This door covers the instruments of an outdoor generator set. The operator reads them through a window with the door shut.

Datum: centre of the wall opening (750 x 374), on the wall's outer face; x to the right, seen from outside. The door lies flush with the wall.
- Hinges: vertical pin at x = -373, 5 in front of the face; M5 screws at x = -351, z = ±86, ±107 and ±128. Swing 180 degrees.
- Lock: body 22 x 110 at x = 338, with M4 studs at z = ±62.
- Pane: 402 x 225 x 4, corners 24, centred at x = -42. Its rubber needs a hole 4 larger all round.
- Gasket: foam 10 thick, 13 wide, its front 17.3 behind the datum face and its outer edge 2 inside the opening. Squeeze it by about a quarter.
- Earth lead: M6 stud on the back at x = -320, z = -130.

Hand loads only, in rain and sun. 300 a year.

A shallow pan suits this door: the face carries window, lock and hinges, and the folded rim both stiffens it and presses on the gasket. It is 2 mm DC01, laser cut, folded, welded at the corners and powder coated, which needs no tooling at 300 a year.

The pan measures 742 x 366 and leaves 4 mm all round in the opening. Its rim is 20 deep. The gasket's front stands at 17.3, so the rim sinks in 2.7 of 10 mm, about the quarter that is asked for. At the corners the long walls are folded to lap the short ones with 0.4 between them. The bends stop 4 mm short of each corner, which by itself would leave a hole about 2 mm square beside the lap, straight through the face to the dry side of the gasket, and let rain in there. So all four corners are welded shut over the full 20 mm of the rim, and ground flush, before coating. Whether rain still seeps in is then to be tested.

The window hole is 410 x 233, 4 larger than the pane on each side, with corners of 28 that the rubber can follow. The lock's hole has 0.3 of play all round.

Six 6.4 mm holes take pressed-in M5 nuts for the hinges. The screws then go in from outside, and nobody has to hold a nut behind the rim.

The part in build123d (millimetres):

```python
"""Control door."""

import math
from build123d import *

SHEET = 2
BEND = 2 * SHEET  # outside radius of a canopy fold
CLEAR = {3: 3.4, 4: 4.5, 5: 5.5, 6: 6.6, 8: 9, 10: 11, 12: 13.5}  # ISO 273, medium
CLINCH = {4: (5.4, 7.9, 2), 5: (6.4, 8.7, 2), 6: (8.7, 11, 4), 8: (10.5, 12.7, 5.5)}  # hole, body, height
DOOR_GAP = 4
HINGE_HOLES, HINGE_ZS = [(22, -21), (22, 0), (22, 21)], (-107, 107)  # from the middle of a hinge's pin; the hinges' middles
CONTROL_W = 750
CONTROL_H = 374
CONTROL_DOOR_T = 20
WINDOW_X = -42
WINDOW_SIZE = (422, 245)
WINDOW_R = 34
LOCK_X = 338
LOCK_BODY = (22, 110)
LOCK_STUDS = ((0, -62), (0, 62))
WAY = {"X": (1, 0, 0), "Y": (0, 1, 0), "Z": (0, 0, 1)}


def shifted(points, *origins):
    return [(u + du, v + dv) for du, dv in origins for u, v in points]


def outline(*corners):
    """A sketch through corners (u, v) or (u, v, radius)."""
    points, runs = [Vector(*c[:2]) for c in corners], []
    for k, (corner, point) in enumerate(zip(corners, points)):
        radius = corner[2] if len(corner) > 2 else 0
        if radius:
            back, on = (points[k - 1] - point).normalized(), (points[(k + 1) % len(points)] - point).normalized()
            half = math.acos(back.dot(on)) / 2
            reach, crown = radius / math.tan(half), radius / math.sin(half) - radius
            runs.append((point + back * reach, point + (back + on).normalized() * crown, point + on * reach))
        else:
            runs.append((point,))
    edges = []
    for run, following in zip(runs, runs[1:] + runs[:1]):
        if len(run) == 3:
            edges.append(Edge.make_three_point_arc(*run))
        if (following[0] - run[-1]).length > 1e-6:
            edges.append(Edge.make_line(run[-1], following[0]))
    return Face(Wire(edges))


def rect(u0, u1, v0, v1, radius=0):
    return outline((u0, v0, radius), (u1, v0, radius), (u1, v1, radius), (u0, v1, radius))


def oblong(size, at=(0, 0), radius=0, grow=0):
    u, v = size[0] / 2 + grow, size[1] / 2 + grow
    return rect(at[0] - u, at[0] + u, at[1] - v, at[1] + v, radius)


def disc(diameter, at=(0, 0)):
    return Face(Wire.make_circle(diameter / 2, Plane((*at, 0))))


def discs(diameter, points):
    return [disc(diameter, at) for at in points]


def pad(axis, start, end, *sketches, mode=Mode.ADD):
    """Extrudes along an axis; sketches are in (y, z), (x, z) or (x, y)."""
    low = min(start, end)
    plane = {"X": Plane.YZ.offset(low), "Y": Plane.XZ.offset(-low), "Z": Plane.XY.offset(low)}[axis]
    extrude([plane * s for s in sketches], amount=abs(end - start), dir=WAY[axis], mode=mode)


def cut(axis, start, end, *sketches):
    pad(axis, start, end, *sketches, mode=Mode.SUBTRACT)


def tray(length, width, depth):
    """A floor on z = 0 with four walls folded up; the corners are welded shut over their full height and ground flush."""
    with BuildPart() as pan:
        pad("Z", 0, depth, oblong((length, width)))
        cut("Z", SHEET, depth, oblong((length, width), grow=-SHEET))
        fillet(pan.faces().sort_by(Axis.Z)[1].edges(), BEND - SHEET)  # inside of the folds
        fillet(pan.faces().sort_by(Axis.Z)[0].edges(), BEND)
    return pan.part


def hinge_holes(axis_x, hand):
    """Where the screws of the leaves on one side of the pin pass the sheet."""
    return [(axis_x + hand * x, level + z) for level in HINGE_ZS for x, z in HINGE_HOLES]


CONTROL_HINGE_X = (DOOR_GAP - CONTROL_W) / 2
CONTROL_DOOR = (CONTROL_W - 2 * DOOR_GAP, CONTROL_H - 2 * DOOR_GAP)


def window(inset):
    return oblong(WINDOW_SIZE, radius=WINDOW_R - inset, grow=-inset)


with BuildPart() as door:
    add(Rot(-90, 0, 0) * tray(*CONTROL_DOOR, CONTROL_DOOR_T))
    cut("Y", 0, SHEET, Pos(WINDOW_X, 0) * window(6), oblong(LOCK_BODY, (LOCK_X, 0), 2, grow=0.3),
        *discs(CLEAR[4], shifted(LOCK_STUDS, (LOCK_X, 0))), *discs(CLINCH[5][0], hinge_holes(CONTROL_HINGE_X, 1)))

result = door.part
```
